- Drives and steers a 6.1 kg robotic mower on grass: 30 N standing load, 4 N m peak, 36 rpm. Wet soil, sun, hosing.
- Datum: the shaft's shoulder, on the axis; z outward; mm.
- Shaft: 12 across with two flats 9 apart, z 0 to 18; then M8 to z 31 with a 16 mm washer and a lock nut, fitted from outside.
- The axle runs 98 above the ground.
- A motor housing, 68 × 58, ends at z −4.
- The body's arch can come within 99 of the axis.
- A five-notched trim plate, 2 thick, radius 85, notches 15 wide that reach in to radius 46, domed to a 440 radius with its crest at z 36.8, must lie partly sunk in the face.
- A cap snaps in over the nut. Its bead, radius 24.8 at z 24, needs catches; its 4 mm peg sits at radius 58.
- 200,000 a year.

Torque enters through the flats. At 4 N m each carries about 755 N on half its width, 4 × 18 mm, or 11 MPa on average and twice that at the edge. Glass-filled PP bears it, and it takes up no water from wet grass.

The tread is a 3.4 mm rim of 95 mm radius with two staggered rows of 30 studs, each 3 mm high. The mould parts between the rows, so every stud leaves it without a slide.

The face is domed and stands outboard of the hub. Ten radial ribs and a hoop stiffen it from behind, and a five-lobed recess 1.4 mm deep takes the trim plate. In the middle a cup of 26 mm radius leaves room for a socket on the nut.

Five catches in the cup, at radius 24.2, overlap the cap's bead by 0.6 mm. Each has a window under it, through which the core forms its lower side, so these undercuts need no moving steel.

The model, in FreeCAD:

```python
"""Drive wheel. A dished wheel with a round shoulder and two staggered rows of fine studs. The trim lies in a five-lobed recess, and the cap snaps into the cup over the nut."""

import math
import FreeCAD as App
import Part
from FreeCAD import Vector

AXLE_Z = 98  # also the wheel's radius over its studs
WALL = 3
GATE_GAP = 0.65
SHAFT_D, SHAFT_FLATS, HUB_LENGTH = 12, 9, 18
RIM_R, RIM_START, RIM_MIDDLE, RIM_ROUND, RIM_WALL = 95, 2, 11, 5, 3.4  # heights are counted from the hub's inner face
STUDS, STUD_LENGTH, STUD_WIDTH = 30, 7, (3.6, 2.2)  # in each of the two rows; the width at root and tip
RIM_GROOVE = (88.5, 1.2, 0.7)  # radius, width and depth of the line between face and rim
DOME_R = 440
DOME_TOP = 36.8
TRIM_THICK = 2
TRIM_SUNK = 1.4
NOTCHES = 5
TRIM_LOBES = (85, 46, 7.5, 4)
CUP_R, CATCH_R, CATCH_Z, CAP_PEG = 26, 24.2, 25, (58, 36, 4)  # CAP_PEG: radius, angle, diameter
ORIGIN, UP = Vector(0, 0, 0), Vector(0, 0, 1)


def lean(height, draft):
    return abs(height) * math.tan(math.radians(draft))


def polar(radius, angle):
    return radius * math.cos(math.radians(angle)), radius * math.sin(math.radians(angle))


def upright(point):
    """The point (radius, z) on the XZ plane."""
    return Vector(point[0], 0, point[1])


def arc(start, middle, end):
    return Part.Arc(start, middle, end).toShape()


def lines(*points):
    return [Part.makeLine(a, b) for a, b in zip(points, points[1:])]


def tapered(points, z0, z1, draft):
    """The convex outline through corners (x, y) raised from z0 to z1, narrowing by its draft."""
    start = [Vector(x, y, z0) for x, y in points]
    inset = lean(z1 - z0, draft)
    end = []
    for i, corner in enumerate(start):
        u = (start[i - 1] - corner).normalize()
        v = (start[(i + 1) % len(start)] - corner).normalize()
        end.append(corner + (u + v) * (inset / u.cross(v).Length) + Vector(0, 0, z1 - z0))
    return Part.makeLoft([Part.makePolygon(row + row[:1]) for row in (start, end)], True, True)


def pad(x, y, length, width, z0, z1, draft, turn=0):
    """A rib or block, length x width at z0, that narrows toward z1."""
    corners = [(a * length / 2, b * width / 2) for a, b in ((1, 1), (-1, 1), (-1, -1), (1, -1))]
    block = tapered(corners, z0, z1, draft)
    block.rotate(ORIGIN, UP, turn)
    block.translate(Vector(x, y, 0))
    return block


def turned(profile, span=360):
    """A ring or round body from its profile (radius, z)."""
    points = [upright(p) for p in profile]
    return Part.Face(Part.makePolygon(points + points[:1])).revolve(ORIGIN, UP, span)


def dome_z(radius, crest):
    return crest - DOME_R + math.sqrt(DOME_R**2 - radius**2)


def on(r, crest):
    return r, dome_z(r, crest)


def dome(crest, under=None, radius=120):
    """All that lies under a shallow sphere, or between it and a lower one."""
    top = [upright(on(r, crest)) for r in (0, radius / 2, radius)]
    if under:
        low = [upright(on(r, under)) for r in (0, radius / 2, radius)]
        bottom = arc(*low)
    else:
        low = [Vector(0, 0, -30), Vector(radius, 0, -30)]
        bottom = Part.makeLine(*low)
    outline = Part.Wire([arc(*top), Part.makeLine(top[-1], low[-1]), bottom, Part.makeLine(low[0], top[0])])
    return Part.Face(outline).revolve(ORIGIN, UP, 360).rotated(ORIGIN, UP, 20)


def dome_arc(outer, inner, crest):
    """The dome's profile between two of its points."""
    circle = Part.Circle(Vector(0, 0, crest - DOME_R), Vector(0, -1, 0), DOME_R)
    return circle.toShape(circle.parameter(outer), circle.parameter(inner))


def meet(start, way, heart, size):
    """Where the line from start first meets the circle of that size around heart."""
    w = start - heart
    b = w.dot(way)
    return start + way * (-b - math.sqrt(b**2 - w.dot(w) + size**2))


def dome_fillet(start, tip, crest, size, side):
    """Start, middle and end of the round between the line start-tip and the dome; side is 1 if it lies outward of the line, -1 if inward."""
    start, tip = upright(start), upright(tip)
    along = (start - tip).normalize()
    normal = Vector(-along.z, 0, along.x) * side
    heart = Vector(0, 0, crest - DOME_R)
    centre = meet(tip + normal * size, along, heart, DOME_R - size)
    on_line = centre - normal * size
    on_dome = heart + (centre - heart) * (DOME_R / (DOME_R - size))
    middle = centre + ((on_line + on_dome) * 0.5 - centre).normalize() * size
    return on_line, middle, on_dome


def line_fillet(start, tip, end, size):
    """Start, middle and end of the round between two lines that meet at tip."""
    tip = upright(tip)
    u, v = (upright(start) - tip).normalize(), (upright(end) - tip).normalize()
    half = u.getAngle(v) / 2
    setback = size / math.tan(half)
    middle = tip + (u + v).normalize() * (size / math.sin(half) - size)
    return tip + u * setback, middle, tip + v * setback


def lobes(sizes, grow=0):
    """A disc with five round-ended notches, as a tall prism."""
    radius, foot, half, corner = sizes[0] + grow, sizes[1] + grow, sizes[2] - grow, sizes[3] + grow
    y = half + corner
    x = math.sqrt((radius - corner) ** 2 - y**2)
    centre = Vector(x, y, 0)
    outward = Vector(x, y, 0).normalize()
    inner, outer = Vector(x, half, 0), outward * radius
    middle = centre + (outward + Vector(0, -1, 0)).normalize() * corner
    end = Vector(foot + half, half, 0)

    def flip(p):
        return Vector(p.x, -p.y, 0)

    step = 360 / NOTCHES
    following = App.Rotation(UP, step).multVec(flip(outer))
    notch = [
        arc(flip(outer), flip(middle), flip(inner)),
        Part.makeLine(flip(inner), flip(end)),
        arc(flip(end), Vector(foot, 0, 0), end),
        Part.makeLine(end, inner),
        arc(inner, middle, outer),
        arc(outer, Vector(*polar(radius, step / 2), 0), following),
    ]
    outline = Part.Wire([edge.rotated(ORIGIN, UP, step * k) for k in range(NOTCHES) for edge in notch])
    return Part.Face(outline).extrude(Vector(0, 0, 50))


def sector(profile, turn, span):
    return turned(profile, span).rotated(ORIGIN, UP, turn - span / 2)


def catch_windows():
    """Each of the five catches for the cap has a window under it, which frees it from the mould. Its sides lean by 4 degrees, where the steel shuts."""
    window = sector([(CATCH_R - 1, 13), (CUP_R + 0.6, 13), (CUP_R + 0.4, CATCH_Z), (CATCH_R - 0.1, CATCH_Z)], 0, 30)
    window = window.common(pad(CUP_R, 0, 20, 11.2, 13, CATCH_Z, draft=4))
    return [window.rotated(ORIGIN, UP, 360 * k / NOTCHES) for k in range(NOTCHES)]


def hub_bore():
    """Round with two flats, for the gearbox's shaft, with a lead-in."""
    flats = SHAFT_FLATS + 0.1
    hole = Part.makeCylinder(SHAFT_D / 2 + 0.05, HUB_LENGTH)
    hole = hole.common(Part.makeBox(flats, 2 * SHAFT_D, HUB_LENGTH, Vector(-flats / 2, -SHAFT_D, 0)))
    mouth_r = (SHAFT_D + 1.3) / 2
    mouth = Part.makeCone(mouth_r, mouth_r - 1, 1).common(pad(0, 0, SHAFT_FLATS + 1.3, 2 * SHAFT_D, 0, 1, draft=45))
    return hole.fuse(mouth)


def peg_hole(start, length):
    return Part.makeCylinder((CAP_PEG[2] + 0.3) / 2, length, Vector(*polar(*CAP_PEG[:2]), start))


def stud(end):
    """A stud on the tread, from the rim's middle to that height."""
    root, tip = (width / 2 for width in STUD_WIDTH)
    return tapered([(RIM_R - 1, -root - 0.25), (AXLE_Z, -tip), (AXLE_Z, tip), (RIM_R - 1, root + 0.25)], RIM_MIDDLE, end, 1.5)


face = DOME_TOP - TRIM_THICK + TRIM_SUNK
back, floor = face - 3.6, HUB_LENGTH - WALL
radius, width, depth = RIM_GROOVE
groove = [upright(on(radius + way * width * share, crest)) for way, share, crest in ((-1, 0.6, face + 0.3), (-1, 0.3, face - depth), (1, 0.3, face - depth), (1, 0.6, face + 0.3))]
studs = [stud(RIM_MIDDLE + (-1) ** k * STUD_LENGTH).rotated(ORIGIN, UP, 180 * k / STUDS) for k in range(2 * STUDS)]
ribs = [pad(*polar(50.5, turn), 86, 2, face, RIM_START + 3, draft=0.55, turn=turn) for turn in range(18, 360, 36)]
shoulder, corner, cup = on(RIM_R - 0.3, face), on(RIM_R - RIM_WALL - 0.3, back), on(CUP_R + 3, back)

rim_foot, cup_foot = (RIM_R - RIM_WALL + 0.1, RIM_START), (CUP_R + 2.6, floor)
shoulder_round = dome_fillet((RIM_R, RIM_MIDDLE), shoulder, face, RIM_ROUND, -1)
corner_round = dome_fillet(rim_foot, corner, back, RIM_WALL / 2, -1)
cup_round = dome_fillet(cup_foot, cup, back, WALL / 2, 1)
hub_round = line_fillet((8.6, 0), (8.9, floor), cup_foot, WALL / 2)
lip = upright(on(CUP_R + 0.25, face))
groove_inner, groove_outer = [
    meet(top, (low - top).normalize(), Vector(0, 0, face - DOME_R), DOME_R)
    for top, low in ((groove[0], groove[1]), (groove[3], groove[2]))
]
section = Part.Wire(
    lines(corner_round[0], upright(rim_foot), Vector(RIM_R - 0.2, 0, RIM_START), Vector(RIM_R, 0, RIM_MIDDLE), shoulder_round[0])
    + [arc(*shoulder_round), dome_arc(shoulder_round[2], groove_outer, face)]
    + lines(groove_outer, groove[2], groove[1], groove_inner)
    + [dome_arc(groove_inner, lip, face)]
    + lines(lip, Vector(CUP_R, 0, HUB_LENGTH), Vector(0, 0, HUB_LENGTH), ORIGIN, Vector(8.6, 0, 0), hub_round[0])
    + [arc(*hub_round)]
    + lines(hub_round[2], upright(cup_foot), cup_round[0])
    + [arc(*cup_round), dome_arc(corner_round[2], cup_round[2], back), arc(*corner_round)]
)
wheel = Part.Solid(Part.Face(section).revolve(ORIGIN, UP, 360).Shells[0])

hoop_rib = turned([(69.3, RIM_START + 6), (70.7, RIM_START + 6), (71, face), (69, face)])
web = hoop_rib.multiFuse(ribs).common(dome(back + 1))
web = web.cut(Part.makeCylinder(CUP_R + 1.5, 30, Vector(0, 0, floor + 1)))
wheel = wheel.fuse(web).removeSplitter()
wheel = wheel.multiFuse(studs).removeSplitter()
catches = [sector([(CATCH_R, CATCH_Z), (CUP_R + 1, CATCH_Z), (CUP_R + 1, CATCH_Z + 5.5), (CATCH_R + 0.1, CATCH_Z + 1.2)], 72 * k, 20) for k in range(NOTCHES)]
wheel = wheel.multiFuse(catches).removeSplitter()

# The trim's recess, the windows, the hub's bore and the hole for the cap's peg
recess = lobes((TRIM_LOBES[0] + GATE_GAP - 0.25, *TRIM_LOBES[1:]), 0.25).common(dome(face + 3, face - TRIM_SUNK))
wheel = wheel.cut(recess)
wheel = wheel.cut([*catch_windows(), hub_bore(), peg_hole(26, 10)]).removeSplitter()

result = wheel
Part.show(result)
```
